- Job: hold up the battery tray inside the nose of a drone and pass its load into the hull.
- Datum: hull centreline, heights above ground.
- Hull inside at this station: about 174 wide at height 222, lowest point at 136.
- Tray: 3 thick, underside at 157. It rests here over the middle 68 mm, and its other support is 98 mm aft.
- Battery: 4.5 kg, 88 wide, 122 high, centred 17 mm ahead of this frame. It is lowered in from above.
- Two equipment shelves, 6 thick with their tops at 224, each bring a tab 12 wide, 66 either side of centre.
- Worst load: 9 g at touchdown.
- 40 needed a year; dry, up to 60 °C.

Since the battery drops in from above, the frame cannot close over it. It is a U of 6 mm birch plywood, laser-cut, with a second layer behind its lower part, and it ends at 230 mm, just above the shelves.

The gap is 90 mm wide for the 88 mm battery, and its floor at 157 mm carries the tray. The weak spots are the two lower corners, rounded to 11 mm, where 14 mm of wood remains.

The battery weighs 4.5 × 9 × 9.81 = 397 N at touchdown. In a single 6 mm layer, half of that at a 30 mm lever would give 199 × 30 / 196 mm³ = 30.5 MPa. The battery's overhang raises the reaction to 397 × 115 / 98 = 466 N, and would raise that stress to about 36 MPa. That is too much: birch plywood bears roughly 30 MPa in compression along its face grain, and less on the slant, as here: about 18 MPa at 45°. So a second layer, of 12 mm birch plywood, is glued to the rear face from the hull's outline to the edge of the gap, round both corners and up to 180 mm. The section at the corners is then 18 × 14² / 6 = 588 mm³, and the stress 233 × 30 / 588 = 12 MPa, two thirds of what the wood bears on the slant. The tray's designer is asked to take the tray's two notches for the legs 12 mm further aft, to clear this layer.

The outline of each layer follows the hull with 0.15 mm for glue at its front face. The edges are cut square and the hull widens aft, so at the bottom the gap grows to about 0.7 mm at the rear of the front layer and 1.2 mm at the rear of the second. Gap-filling epoxy takes this up, so the whole edge passes load on. Closed slots near the leg tops take the shelf tabs.

CAD program (build123d, mm):

```python
"""Nose frame, drawn flat: x runs across the hull from its centreline, y is the height above ground, and z runs aft from the middle of the front layer."""

import math
from functools import cache
from build123d import *

HULL_WALL = 1.8
BOND, GLUE_LINE = 0.2, 0.15  # room for glue: across a hole, and between a shell and what it covers
PLY = 3
THICK_PLY = 6
BLOCK_PLY = 12  # the second layer
LENGTH, THRUST_Z = 1260, 218
HULL = [  # x, half width, bottom, top
    (0, 0, 203, 203), (10, 25, 178, 231), (40, 48, 161, 260), (90, 67, 151, 284), (160, 81, 142, 301),
    (250, 90, 133, 310), (360, 92, 125, 312), (490, 88, 122, 307), (630, 79, 127, 298), (780, 64, 145, 286),
    (930, 48, 166, 270), (1090, 35, 184, 254), (LENGTH, 25, THRUST_Z - 25, THRUST_Z + 25)]
NOSE_FRAME_X = 232
TRAY_TOP = 160
TRAY_CORNER = 11
LAYER_TOP = 180  # the second layer ends here
BATTERY = (200, 88, 122)
SHELF_TOP = 224
SHELF_TAB = 12
SHELF_TAB_Y = (66, 74)
CUT = Mode.SUBTRACT
HULL_CURVE = Edge.make_spline([row[1:] for row in HULL], parameters=[math.sqrt(row[0]) for row in HULL]).geom_adaptor()


def oval_point(x, half, bottom, top, fullness, angle):
    c, s = math.cos(math.radians(angle)), math.sin(math.radians(angle))
    r = (abs(c) ** fullness + abs(s) ** fullness) ** (-1 / fullness)
    return Vector(x, half * r * c, (top + bottom) / 2 + (top - bottom) / 2 * r * s)


def hull_point(x, angle, inset=0):
    """On the hull, or inset inside it; the angle runs from the right side over the top. Nose and tail are round, the shoulders between them full."""
    size, next_size = (Vector(HULL_CURVE.Value(math.sqrt(v))) for v in (x, x + 0.1))
    half, bottom, top = (v + way * inset * math.hypot(1, (w - v) / 0.1) for v, w, way in zip(size, next_size, (-1, 1, -1)))
    full = math.sin(math.pi / 2 * max(0, min(1, x / 160, (LENGTH - 30 - x) / 450))) ** 2
    return oval_point(x, half, bottom, top, 2 + full * (0.6 if angle % 360 < 180 else 0.3), angle)


def ring_through(points):
    return Wire([Edge.make_spline(points, periodic=True, parameters=list(range(len(points) + 1)))])


AROUND = [270 + 11.25 * k for k in range(32)]


def frame_outline(x, thickness, gap=GLUE_LINE):
    faces = [[hull_point(x + side * thickness / 2, angle, HULL_WALL + gap) for angle in AROUND] for side in (-1, 1)]
    middle = (faces[0][0] + faces[0][16]) / 2
    points = [min(both, key=lambda p: math.hypot(p.Y, p.Z - middle.Z)) for both in zip(*faces)]
    return Face(ring_through([Vector(p.Y, p.Z) for p in points]))


def slots(spots, length, width):
    with Locations(*spots):
        Rectangle(length, width, mode=CUT)


TRAY_GAP = BATTERY[1] + 2
SHELF_Z = SHELF_TOP - THICK_PLY / 2


def shelf_slots(y):
    slots([(side * y, SHELF_Z) for side in (1, -1)], SHELF_TAB + BOND, THICK_PLY + BOND)


@cache
def make_nose_frame():
    with BuildPart() as part:
        with BuildSketch():
            add(frame_outline(NOSE_FRAME_X, THICK_PLY))
            with Locations((0, TRAY_TOP - PLY + 100)):
                RectangleRounded(TRAY_GAP, 200, TRAY_CORNER, mode=CUT)
            slots([(0, SHELF_TOP + THICK_PLY + 100)], 200, 200)
            shelf_slots(SHELF_TAB_Y[0])
        extrude(amount=THICK_PLY / 2, both=True)
        layer = (THICK_PLY + BLOCK_PLY) / 2  # middle of the second layer, which stiffens the lower corners from behind
        with BuildSketch(Plane.XY.offset(layer)):
            add(frame_outline(NOSE_FRAME_X + layer, BLOCK_PLY))
            with Locations((0, TRAY_TOP - PLY + 100)):
                RectangleRounded(TRAY_GAP, 200, TRAY_CORNER, mode=CUT)
            slots([(0, LAYER_TOP + 100)], 200, 200)
        extrude(amount=BLOCK_PLY / 2, both=True)
    return part.part


result = make_nose_frame()
```
